Under a drone's pod, a removable panel closes the equipment bay and lets three things through. Make 40 a year.

Positions from the nose tip: y aft, z up from the thrust line.

- Follow the pod: flat belly at z −120 from y 178 aft, rising to −109 at y 78. Half width 83 at y 78, 123 at y 260, 133 at y 430 and 130 at y 780, widest at z −35.
- Fit a rebate 1.8 deep with its upper edge at z −76.6 and its ends at y 77.6 and 790.4, with corners of about 25 radius. The front edge is 74 to each side and widens to beyond the pod by y 230.
- Clear a camera turret of 144 diameter on rubber mounts at y 340, a 16 mm steering shaft at y 150 and a 7 mm drain hose at y 738.
- Screw bosses in both walls: z −85 at y 117, 450, 540 and 750.
- Air at 25 m/s, sun and grit.

The panel carries only air load, so thin sheet will do. ASA formed over a plug gives the curved sides without a mould, and paint finishes it.

The edge sits 42 mm below the pod's widest line. From there the shape only narrows downward, so it comes off the plug without an undercut. The turned-up sides also stiffen a wall of only 1.6 mm, which lies in the 1.8 mm rebate with a 0.4 mm seam.

The turret opening is 150 mm, leaving 3 mm all round for the rubber mounts to move. The shaft's hole is 22 mm, again 3 mm clear, and the drain's is 12 mm for a 7 mm hose.

Eight 3.4 mm holes meet the bosses in the side walls. The screws go in from the side, so no head stands below the belly.

The model, in build123d:

```python
"""Belly panel."""

import math
from bisect import bisect
from functools import cache
from itertools import accumulate
from build123d import *

ADD, CUT, KEEP = Mode.ADD, Mode.SUBTRACT, Mode.INTERSECT
Z = Vector(0, 0, 1)
FAR = 400  # reach of a cut that goes right through
WIDEST = -35
FUSELAGE_ROWS = (  # y, half width, bottom, top, fullness above, fullness below
    (0, 5, -39, -30, 2, 2), (3, 18, -53, -15, 2, 2), (12, 36, -70, 5, 2, 2), (39, 62, -92, 33, 2.1, 2.1),
    (78, 83, -109, 62, 2.2, 2.3), (122, 98, -117, 86, 2.2, 2.5), (178, 111, -120, 106, 2.3, 2.7),
    (260, 123, -120, 125, 2.4, 3), (340, 130, -120, 134, 2.5, 3.2), (430, 133, -120, 137, 2.6, 3.4),
    (620, 132, -120, 131, 3, 3.8), (780, 130, -120, 127, 3.5, 4), (900, 130, -120, 123, 4.2, 4),
    (1050, 129, -120, 117, 5, 4), (1130, 127, -120, 106, 5, 4), (1215, 121, -120, 84, 4.5, 4))
COVER_WALL = 1.6
BELLY_FRONT = 78
BELLY_REAR = 790
BELLY_EDGE = -77
BELLY_R = 25
BELLY_SCREWS = ((117, -85), (450, -85), (540, -85), (750, -85))
GUARD_DRAIN_Y = 738
STEER_Y = 150
TURRET_Y = 340
TURRET_R = 72


def at(point, way=Z, x=None):
    """A place whose z points along way."""
    return Location(Plane(point, z_dir=way) if x is None else Plane(point, x_dir=x, z_dir=way))


def boss(places, d, z0, z1, mode=ADD):
    """A cylinder from z0 to z1 at each place."""
    places = [places] if isinstance(places, Location) else places
    add([Solid.make_cylinder(d / 2, abs(z1 - z0), Plane(p * Pos(0, 0, min(z0, z1)))) for p in places], mode=mode)


def bore(places, d, z0, z1):
    boss(places, d, z0, z1, CUT)


def on_skin(solid, start, way):
    """The place on a body's face that a ray from outside meets first; z is the outward normal."""
    point, normal = min(solid.find_intersection_points(Axis(start, way)), key=lambda hit: (hit[0] - Vector(start)).length)
    return at(point, normal if normal.dot(Vector(way)) < 0 else -normal)


def hoop(y, half, z0, z1, above, below, mid):
    """The outline across y: two superellipse halves that meet at the height mid."""
    edges = []
    for high, power in ((z1 - mid, above), (z0 - mid, below)):
        turns = [k * math.pi / 400 for k in range(401)]
        fine = [Vector(half * math.copysign(abs(math.cos(t)) ** (2 / power), math.cos(t)) * (k != 200), y,
                       mid + high * abs(math.sin(t)) ** (2 / power) * (0 < k < 400)) for k, t in enumerate(turns)]
        run = [0, *accumulate((b - a).length for a, b in zip(fine, fine[1:]))]
        spots = [(bisect(run, s := run[-1] * k / 12) - 1, s) for k in range(1, 12)]
        points = [fine[0], *(fine[i] + (fine[i + 1] - fine[i]) * ((s - run[i]) / (run[i + 1] - run[i])) for i, s in spots), fine[-1]]
        ways = [Z * math.copysign(run[-1] / 12, way * high) for way in (1, -1)]
        edges.append(Edge.make_spline(points, ways, parameters=list(range(13)), scale=False))
    return Wire(edges)


def faired(rows, share):
    """The row at that share of the body's length, on curves that never overshoot the given rows."""
    steps = [math.hypot(b[0] - a[0], max(abs(v - u) for u, v in zip(a[1:4], b[1:4]))) for a, b in zip(rows, rows[1:])]
    rates = [[(v - u) / h for u, v in zip(a, b)] for a, b, h in zip(rows, rows[1:], steps)]
    slopes = [rates[0], *([2 * p * q / (p + q) if p * q > 0 else 0 for p, q in zip(a, b)] for a, b in zip(rates, rates[1:])), rates[-1]]
    s, k = share * sum(steps), 0
    while k < len(steps) - 1 and s > steps[k]:
        s, k = s - steps[k], k + 1
    t, h = s / steps[k], steps[k]
    return [(1 + 2 * t) * (1 - t) ** 2 * a + t * (1 - t) ** 2 * h * p + t * t * (3 - 2 * t) * b + t * t * (t - 1) * h * q
            for a, b, p, q in zip(rows[k], rows[k + 1], slopes[k], slopes[k + 1])]


@cache
def hull(rows, mid, wall=0.0, count=8, blunt=False):
    """A smooth body along y. With a wall: the room inside it, which runs past the open ends. A blunt body has a closed nose."""
    hoops = []
    for k in range(count):
        share = (k / (count - 1)) ** (1.5 if blunt else 1)
        (y, half, z0, z1, above, below), ahead = faired(rows, share), faired(rows, share + 1e-4)
        slopes = [(b - a) * sign / (ahead[0] - y) for a, b, sign in zip((half, z0, z1), ahead[1:4], (1, -1, 1))]
        shift = wall * slopes[0] / math.hypot(1, slopes[0]) + (wall > 0) * ((k == count - 1) - (k == 0 and not blunt))
        less = [wall * math.hypot(1, s) - s * shift for s in slopes]
        hoops.append(hoop(y + shift, half - less[0], z0 + less[1], z1 - less[2], above, below, mid))
    return Solid.make_loft(hoops)


def fuselage(wall=0.0):
    return hull(FUSELAGE_ROWS, WIDEST, wall, 24, True)


def belly_plan(grow=0.0):
    """The belly panel's outline from below; between its round corners it lies outside the pod."""
    half = [(74, BELLY_FRONT), (150, 230), (150, BELLY_REAR - 70), (129, BELLY_REAR - 30), (129, BELLY_REAR)]
    with BuildSketch() as plan:
        Polygon(*half, *((-x, y) for x, y in half[::-1]), align=None)
        fillet(plan.vertices().group_by(Axis.Y)[0] + plan.vertices().group_by(Axis.Y)[-1], BELLY_R)
        if grow:
            offset(amount=grow, kind=Kind.INTERSECTION)
    return plan.sketch.face()


def belly_zone(grow=0.0):
    return Pos(0, 0, BELLY_EDGE + grow) * Solid.extrude(belly_plan(grow), Z * -FAR)


@cache
def side_screws(spots):
    """Places on both sides of the pod at (y, z)."""
    return [on_skin(fuselage(), (s * FAR, y, z), (-s, 0, 0)) for y, z in spots for s in (1, -1)]


BELLY_HOLES = ((0, TURRET_Y, 2 * TURRET_R + 6), (0, STEER_Y, 22), (0, GUARD_DRAIN_Y, 12))  # x, y, diameter

with BuildPart() as panel:
    add(fuselage())
    add(belly_zone(), mode=KEEP)
    add(fuselage(COVER_WALL), mode=CUT)
    for x, y, d in BELLY_HOLES:
        bore(Pos(x, y, 0), d, -FAR, 0)
    bore(side_screws(BELLY_SCREWS), 3.4, -4, 2)

result = panel.part
```
